Along each long wall of a cutting tank, a slotted steel strip holds the ends of the support slats. Design the ledge that this strip stands on.

Datum: y from the wall's inner face toward the tank's middle, x from mid-length. The end walls are 3,888 mm apart inside. The strip's foot covers y = 36 to 78, and its upright web stands at y = 36 to 40. It is held by eight M8 studs at y = 58, spaced 528 mm apart about the middle, which must be renewable from above. Five posts, 50 mm square, stand below at y = 49, 930 mm apart; we cut them to suit your height.

A full bed puts 17.3 kN on the ledge, spread over 3,708 mm. It lives in water and garnet. We need 200 a year.

Between posts the load is 4.65 N/mm over 930 mm. Even without help from the wall, that is 0.5 kN m.

An 80 x 40 x 8 hollow section in S235, laid flat, has a modulus of 14.9 cm³, so it sees 34 MPa. Strength would allow a thinner tube, but the studs would not. Nobody can reach a nut inside a closed tube nearly 4 m long, so the studs screw into the upper wall itself. Its 8 mm gives M8 more than six full pitches.

With corner radii of 16 mm, the 80 mm width leaves a flat top from y = 16 to 64. That supports the strip under its web, where the load comes down, and under its studs. The tube's back touches the tank wall and is welded there.

The tube is sawn to 3,888 mm to meet both end walls. Eight holes are drilled and tapped through the top at 528 mm pitch.

The part in FreeCAD (millimetres):

```python
"""Comb ledge.

The origin is the tube's centre, with z up. y runs toward the tank's middle, and y = 0 here is 40 from the wall's inner face.
"""

import FreeCAD as App
import Part
from FreeCAD import Vector

TANK_L = 3900
RIM_W = 1790
WALL = 6
INNER_L = TANK_L - 2 * WALL
LEDGE_W = 80
LEDGE_H = 40
LEDGE_WALL = 8
LEDGE_X = RIM_W / 2 - WALL - LEDGE_W / 2
COMB_X = 851
COMB_STUD_PITCH = 528
COMB_STUDS = 8
COMB_STUD_OFF = 20
PZ = Vector(0, 0, 1)


def row(pitch, count):
    return [(k - (count - 1) / 2) * pitch for k in range(count)]


def drill(shape, d, out, spots, depth):
    return shape.cut([Part.makeCylinder(d / 2, depth, spot, -out) for spot in spots])


def rounded_bar(w, h, r, length):
    """Bar along x with rounded long edges, centred."""
    bar = Part.makeBox(length, w, h, Vector(-length / 2, -w / 2, -h / 2))
    return bar.makeFillet(r, [e for e in bar.Edges if e.BoundBox.XLength > length / 2])


def box_tube(w, h, wall, length, r=None):
    """Rectangular hollow section along x, centred."""
    r = r or 2 * wall
    outer = rounded_bar(w, h, r, length)
    inner = rounded_bar(w - 2 * wall, h - 2 * wall, r - wall, length)
    return outer.cut(inner)


LEDGE_STUDS = [Vector(x, LEDGE_X - COMB_X + COMB_STUD_OFF, LEDGE_H / 2) for x in row(COMB_STUD_PITCH, COMB_STUDS)]

ledge = box_tube(LEDGE_W, LEDGE_H, LEDGE_WALL, INNER_L)
ledge = drill(ledge, 8, PZ, LEDGE_STUDS, LEDGE_WALL)  # M8

result = ledge
Part.show(result)
```
